A walking exoskeleton sets each hip drive forward or back on a flat bar, 32 mm wide and 12 mm thick, and this part guides and clamps that bar over 55 mm of travel. Distances run rearward from where the hip axis stands when the drive is set 47 mm short of fully forward. The part lies on a block that reaches from 138 to 185 mm and has M4 threads at 150 and 176 mm, 22 mm each side of the bar's centreline. A cover's front wall ends at 107 mm, and its two 2.9 mm screws pass at 117 mm on the same side lines. At 117 mm an M4 screw holds the sleeve that stops the bar, and at 159 mm an M6 clamping stud reaches the bar's edge. With the hip fully forward the bar ends at 164 mm. The drive twists it in its own plane with up to 35 N m. Clinics take 100 a year, left and right.

With the hip forward, the bar ends at 164 mm. Starting the guide at 108 mm, just behind the cover's wall, keeps 56 mm engaged, so 35 N m becomes a couple of about 35/0.056 = 625 N. The other end, at 184 mm, finishes on the block.

The section is a channel 56 × 18.5 mm with 0.2 mm play round the bar. Lips 3.3 mm thick hold the bar in, and the 2.8 mm web takes the stop screw. The side walls are 11.8 mm thick. That gives the M6 stud nearly two diameters of thread and leaves over 3 mm beside the M4 holes.

A constant section suits an extruded 6061 profile, sawn to 76 mm and drilled. Anodising keeps the sliding faces from galling. The stud's hole runs through both walls, so the same piece fits either side.

The model, in build123d:

```python
"""Depth guide."""

import math
from build123d import *

SCREW_LINE = 22
BAR_W, BAR_T, BAR_MID, GUIDE_W, GUIDE_T, LIP_GAP, SLIDE_PLAY = 32, 12, -9.5, 56, 18.5, 24, 0.2
BAR_Z = (BAR_MID - BAR_T / 2, BAR_MID + BAR_T / 2)
DEPTH_GUIDE = (108, 184)
DEPTH_STOP = 117
DEPTH_LOCK = 159
DEPTH_MOUNTS = (150, 176)
CLEAR = {2.2: 2.4, 2.5: 2.9, 2.9: 3.3, 3: 3.4, 4: 4.5, 5: 5.5, 6: 6.6}
UP = (0, 0, 1)
ON_BASE = (Align.CENTER, Align.CENTER, Align.MIN)


def facing(spot, way=UP):
    return Plane(spot, z_dir=way).location


def drill(spots, way, d, depth, mode=Mode.SUBTRACT):
    with Locations(*[facing(spot, way) for spot in spots]):
        Cylinder(d / 2, depth, align=ON_BASE, mode=mode)


def outline(corners, inset=0):
    """A face through corners (x, y, radius), anticlockwise, drawn in by inset."""
    marks, left = [], lambda v: Vector(-v.Y, v.X)
    for before, here, after in zip(corners[-1:] + corners, corners, corners[1:] + corners[:1]):
        point, radius = Vector(here[:2]), here[2] if len(here) > 2 else 0
        a, b = (point - Vector(before[:2])).normalized(), (Vector(after[:2]) - point).normalized()
        turn = math.atan2(a.cross(b).Z, a.dot(b))
        inward, reach = (left(a) + left(b)).normalized(), math.copysign(radius, turn)
        centre = point + inward * (reach / math.cos(turn / 2))
        if radius and (reach - inset) * turn > 0:
            marks.append([centre - way * (reach - inset) for way in (left(a), inward, left(b))])
        else:
            marks.append([point + inward * (inset / math.cos(turn / 2))])
    with BuildSketch() as sketch:
        with BuildLine():
            for mark, following in zip(marks, marks[1:] + marks[:1]):
                if len(mark) == 3:
                    ThreePointArc(*mark)
                if (mark[-1] - following[0]).length > 1e-4:
                    Line(mark[-1], following[0])
        make_face()
    return sketch.sketch


def both_sides(right):
    """A symmetric outline from its right half, listed upward."""
    return right + [(-x, *rest) for x, *rest in reversed(right)]


GUIDE_SECTION = both_sides([(GUIDE_W / 2, -GUIDE_T, 2), (GUIDE_W / 2, 0, 1), (LIP_GAP / 2, 0, 0.5), (LIP_GAP / 2, BAR_Z[1] + SLIDE_PLAY, 0.5),
                            (BAR_W / 2 + SLIDE_PLAY, BAR_Z[1] + SLIDE_PLAY, 0.4), (BAR_W / 2 + SLIDE_PLAY, BAR_Z[0] - SLIDE_PLAY, 0.4)])
on_walls = lambda ys, z: [(x, y, z) for x in (-SCREW_LINE, SCREW_LINE) for y in ys]


def guide(ends, stops, locks):
    """A length of the guide section, with holes for stop screws in its web and threads for lock knobs in its walls."""
    extrude(Plane.XZ.offset(-ends[0]) * outline(GUIDE_SECTION), ends[1] - ends[0], dir=(0, 1, 0))
    drill([(0, y, -GUIDE_T) for y in stops], UP, CLEAR[4], GUIDE_T)
    drill([(GUIDE_W / 2, y, BAR_MID) for y in locks], (-1, 0, 0), 6, GUIDE_W)


with BuildPart() as part:
    guide(DEPTH_GUIDE, [DEPTH_STOP], [DEPTH_LOCK])
    drill(on_walls(DEPTH_MOUNTS, -GUIDE_T), UP, CLEAR[4], GUIDE_T)
    drill(on_walls([DEPTH_STOP], -GUIDE_T), UP, CLEAR[2.9], GUIDE_T)

result = part.part
```
